Design the fixed half of the drone's outrunner motor, 60 a year. Heights are from its mounting face.

- **Mount below:** a 34.9 mm pilot, 2 mm high, and four M6 screws on a 60 mm circle that reach 12 mm in.
- **Stator:** 100 mm bore, 35 mm high, with its lower face at 9 mm.
- **Bearings:** two 6003 (17 x 35 x 10 mm), at 9 to 19 and 31 to 41 mm. The upper one takes the thrust, upward; the lower must slide under a spring washer.
- **Rotor:** its ring, 150 mm inside, starts at 5 mm. Its cover is at 49 mm, with a 22.5 mm neck down to the upper bearing.
- **Leads:** three of 7 mm enter from below, outside the stator's bore, through grommets for 16 mm holes in 2 mm sheet.

Peak torque is 27.5 N m and peak thrust 525 N. The windings need cooling air.

Everything here is round about one axis, so the base is turned from 6061, with both bearing seats and the stator's seat cut together. They stay concentric, and the motor's air gap depends on that.

The upper seat is 34.99 mm, a press fit, under a lip 3 mm thick. The thrust pushes the bearing against this lip: 525 N on the 330 mm2 that would have to shear is 1.6 MPa. The lower seat is 35.02 mm, so that bearing slides, and a circlip groove keeps it in.

The stator is bonded on a 99.9 mm seat and stands on a shoulder at 9 mm. Outside it the base is a rim only 2 mm thick, which suits the grommets and stays 3 mm below the rotor's ring. Twelve 16 mm holes in the rim let air in, and three of them take the leads.

Four curved windows save weight inside the stator. The M6 threads, 14 mm deep, lie in the spokes between them.

The model, in OpenSCAD:

```openscad
// Motor base.

$fn = 96;

eps = 0.01;

LEAD_IN = 0.5;
MOUNT_PCD = 60;
BASE_D = 150;
BASE_T = 2;
BASE_H = 44;
BASE_SHOULDER = 104;
BASE_LIP = 31;
BASE_WINDOW_R = 35;
BASE_WINDOW_W = 20;
BASE_WINDOW_ARC = 32;
VENT_R = 63;
VENT_D = 16;
VENTS = 12;
BEARING_D = 35;
BEARING_W = 10;
BEARING_Z = 9;
BEARING_GAP = 12;
BEARING_TOP = BEARING_Z + 2 * BEARING_W + BEARING_GAP;
BEARING_SEAT = BEARING_D - 0.01;  // M6 for the upper outer ring
BEARING_SLIDE = BEARING_D + 0.02;  // G6 for the lower
CLIP_Z = BEARING_Z - 0.2;  // the lower outer ring floats over its circlip
BORE_GROOVE_W = 1.6;
STATOR_BORE = 100;
STATOR_Z = 9;
M6_DEPTH = 14;
M6_DRILL_DEPTH = 18;
BORE_CLIP_GROOVE = 37;  // groove diameter

function polar(radius, angle) = radius * [cos(angle), sin(angle)];

// Points along an arc, without its end point.
function arc(centre, radius, from, to, steps = 48) =
    [for (i = [0 : steps - 1]) centre + polar(radius, from + (to - from) * i / steps)];

// A body of revolution about z from (diameter, z) points.
module turned(outline) {
    rotate_extrude()
        polygon([for (p = outline) [p[0] / 2, p[1]]]);
}

// The room of a tapped blind hole that runs from z = 0 downward, with the drill's point.
module blind_thread(d, core, depth, drilled) {
    point = core / 2 / tan(70);
    turned([[0, eps], [d, eps], [d, -depth], [core, -depth], [core, -drilled], [0, -drilled - point]]);
}

BASE_OUTLINE = [
    [BASE_D, 0],
    [BASE_D, BASE_T],
    [BASE_SHOULDER, BASE_T],
    [BASE_SHOULDER, STATOR_Z],
    [STATOR_BORE - 0.1, STATOR_Z],
    [STATOR_BORE - 0.1, BASE_H - 1],
    [STATOR_BORE - 2.1, BASE_H]
];

module base_windows() {
    half = BASE_WINDOW_ARC / 2;
    r = BASE_WINDOW_W / 2;
    for (k = [0 : 3])
        rotate(90 * k)
            polygon(concat(
                arc([0, 0], BASE_WINDOW_R + r, -half, half),
                arc(polar(BASE_WINDOW_R, half), r, half, half + 180),
                arc([0, 0], BASE_WINDOW_R - r, half, -half),
                arc(polar(BASE_WINDOW_R, -half), r, 180 - half, 360 - half)
            ));
}

SEAT_Z = BEARING_TOP - BEARING_W;

// From the top down.
BASE_BORE = [
    [BASE_LIP, BASE_H],
    [BASE_LIP, BEARING_TOP],
    [BEARING_SEAT, BEARING_TOP],
    [BEARING_SEAT, SEAT_Z],
    [BEARING_SLIDE, SEAT_Z - 1],
    [BEARING_SLIDE, LEAD_IN],
    [BEARING_SLIDE + 2 * LEAD_IN, 0]
];

difference() {
    turned(concat(BASE_OUTLINE, BASE_BORE), $fn = 240);

    translate([0, 0, CLIP_Z - BORE_GROOVE_W])
        cylinder(d = BORE_CLIP_GROOVE, h = BORE_GROOVE_W, $fn = 240);

    translate([0, 0, -eps])
        linear_extrude(BASE_H + 2 * eps)
            base_windows();

    for (i = [0 : VENTS - 1])
        rotate(180 / VENTS + i * 360 / VENTS)
            translate([VENT_R, 0, -eps])
                cylinder(d = VENT_D, h = BASE_T + 2 * eps);

    for (i = [0 : 3])
        rotate(45 + 90 * i)
            translate([MOUNT_PCD / 2, 0, 0])
                rotate([180, 0, 0])
                    blind_thread(6, 5, M6_DEPTH, M6_DRILL_DEPTH);
}
```
